Two sealed 6202 bearings, 15 x 35 x 11 mm, sit one above the other in a 35 mm housing bore. Their inner rings are held 3.00 mm apart by a ring on the spindle. I need the part that goes between the outer rings.

The spindle is pushed down with 1.26 kN whenever the washer runs. The lower outer ring rests on a housing shoulder with a 30 mm opening; the upper one is free to slide. The lower bearing should take load first and the upper one then help. Nothing may touch the bearings' seals, and the part has to drop into the bore without force. Some damp may reach it. Quantity: 8,000 a year.

The length is what matters. I make it 2.95 mm, 0.05 mm less than the distance between the inner rings. The lower bearing then settles under the thrust first, and as it gives, the upper outer ring comes down on this spacer and takes a share.

The bore is 30 mm, the same as the housing's shoulder, so it bears on the outer rings alone. Outside it is 34.8 mm, which drops freely into the 35 mm bore. Even if the whole 1.26 kN went through it, 244 mm² of face would see only 5 MPa, so free-cutting brass C360 is ample and won't rust.

It is parted from tube and faced to length; the two faces are held parallel within 0.04 mm, since a tilted ring would load the balls on one side.

CAD program (CadQuery, mm):

```python
"""Bearing spacer. Free between the outer rings until the water's thrust comes, of which the upper bearing then takes a share."""

import cadquery as cq

BEARING_D = 35
OUTER_SPACER_T = 2.95
RELIEF_D = 30

bore = RELIEF_D
outside = BEARING_D - 0.2
length = OUTER_SPACER_T

result = cq.Workplane("XY").circle(outside / 2).circle(bore / 2).extrude(length)
```
